Chips must stay out of a ball nut and grease inside it, without noticeable drag on the turning shaft; this ring does that job at each end of the nut, so 20,000 are needed a year. Measured from the nut's end face, it sits in a recess 21.5 mm in diameter and 5.5 mm deep with a 0.5 mm corner radius, and an M3 x 4 set screw, 3 mm in, comes through the wall radially to stop it turning or sliding out; the screw must end below the barrel's surface, 14 mm from the axis. The shaft is 16 mm over its crests, with a right-hand groove of 5 mm lead, 13.2 mm root diameter and 1.667 mm flank radius, which crosses the screw's line 3.5 mm from the face.

A plain ring would leave the shaft's groove open, so this one carries a helical ridge that fills it. Ridge and bore both keep 0.2 mm from the shaft: close enough to sweep chips off, with no rubbing. Very fine dust can still pass.

Acetal suits the oil and grease, and moulding forms the ridge at no extra cost per piece. The ridge covers 340°, under a full turn, so that two mould halves can part along it. The outside has 0.5° of draft. The set screw's pocket lies across the mould's opening, so a side core must form it and draw back before the ring comes out.

The ring is 21.4 mm in diameter, an easy fit in the recess, and 5.5 mm long, so it lies flush. A 0.5 mm chamfer on the inner end clears the recess's corner.

The set screw's tip enters a 3.3 mm pocket. Its floor is 9.7 mm from the axis, 1 mm deep, with 1.5 mm of ring left beneath. The 4 mm screw then ends at 13.7 mm, 0.3 mm below the barrel's surface.

CAD program (CadQuery, mm):

```python
"""Wiper. z = 0 is its outer face. Its ridge follows the shaft's groove when its pocket lies under the set screw."""

import math
import cadquery as cq

LEAD = 5
BALL_D = 3.175  # 1/8 inch
BALL_CIRCLE = 16.4
ARCH_R = 0.525 * BALL_D  # each flank of the Gothic arch
CONTACT = 38  # in a section along the axis; on the slanted helix a ball then bears at 45 degrees
BALL_PLAY = 0.006  # on each flank; the grade of the balls sets it at assembly
SCREW_D = 16
CREST_R = 0.5
BARREL_D = 28  # g6: ball nut 16, DIN 69051 form B
RECESS_L = 5.5
RECESS_R = 0.5
SET_L = 4
SET_AT = 3
FIRST_SLOT = 16
WIPER_D = 21.4
WIPER_GAP = 0.2  # to the shaft
POCKET_D, POCKET_FLOOR_R = 3.3, 9.7  # takes the set screw's tip
RIDGE_ANGLE = 340  # under one turn, so that the mould opens
DRAFT = 0.5
TRACK_R = BALL_CIRCLE / 2
CLEAR_R = SCREW_D / 2 + WIPER_GAP
GROOVE_AT = FIRST_SLOT - LEAD / 2  # a place where the nut's groove crosses +X
RIDGE_AT = GROOVE_AT % LEAD
RIDGE_ENDS = [360 * (RECESS_L / 2 - RIDGE_AT) / LEAD + way * RIDGE_ANGLE / 2 for way in (-1, 1)]


def groove_section(land_d, shoulder_r, gap=0):
    """Gothic arch with rounded shoulders, open toward the land and smaller by the gap; x is the radius, y runs along the axis."""
    side = 1 if land_d < BALL_CIRCLE else -1
    offset = ARCH_R - BALL_D / 2 - BALL_PLAY
    mouth = land_d / 2 + side * (gap + 0.02)
    centre_x = TRACK_R + side * offset * math.cos(math.radians(CONTACT))
    centre_y = offset * math.sin(math.radians(CONTACT))
    corners = cq.selectors.BoxSelector((mouth - 0.001, -ARCH_R, -1), (mouth + 0.001, ARCH_R, 1))
    return (
        cq.Sketch()
        .push([(centre_x, centre_y)])
        .circle(ARCH_R - gap)
        .reset()
        .push([(centre_x, -centre_y)])
        .circle(ARCH_R - gap, mode="i")
        .reset()
        .push([(mouth + side * ARCH_R, 0)])
        .rect(2 * ARCH_R, 0.95 * LEAD)
        .reset()
        .clean()
        .vertices(corners)
        .fillet(shoulder_r + gap)
        .reset()
    )


def coil(section, through, start=0, end=360):
    """The section, swept from one angle to another along the helix that crosses +X at z = through."""
    helix = cq.Wire.makeHelix(LEAD, LEAD * (end - start) / 360, TRACK_R)
    swept = cq.Workplane("XZ").placeSketch(section).sweep(helix, isFrenet=True, clean=False)
    place = cq.Location((0, 0, through + LEAD * start / 360), (0, 0, 1), start)
    return cq.Workplane(obj=swept.val().moved(place))


ridge = coil(groove_section(SCREW_D, CREST_R, WIPER_GAP), RIDGE_AT, *RIDGE_ENDS)
outside = (
    cq.Workplane(obj=cq.Solid.makeCone(WIPER_D / 2, WIPER_D / 2 - RECESS_L * math.tan(math.radians(DRAFT)), RECESS_L))
    .faces(">Z")
    .edges()
    .chamfer(RECESS_R)
)
pocket = cq.Workplane("YZ", origin=(POCKET_FLOOR_R, 0, SET_AT)).circle(POCKET_D / 2).extrude(SET_L)
wiper = (
    cq.Workplane("XY", origin=(0, 0, -2 * LEAD))
    .circle(BARREL_D / 2)
    .circle(CLEAR_R)
    .extrude(4 * LEAD)
    .rotate((0, 0, 0), (0, 0, 1), 180)
    .union(ridge)
    .intersect(outside)
    .cut(pocket)
)

result = wiper
```
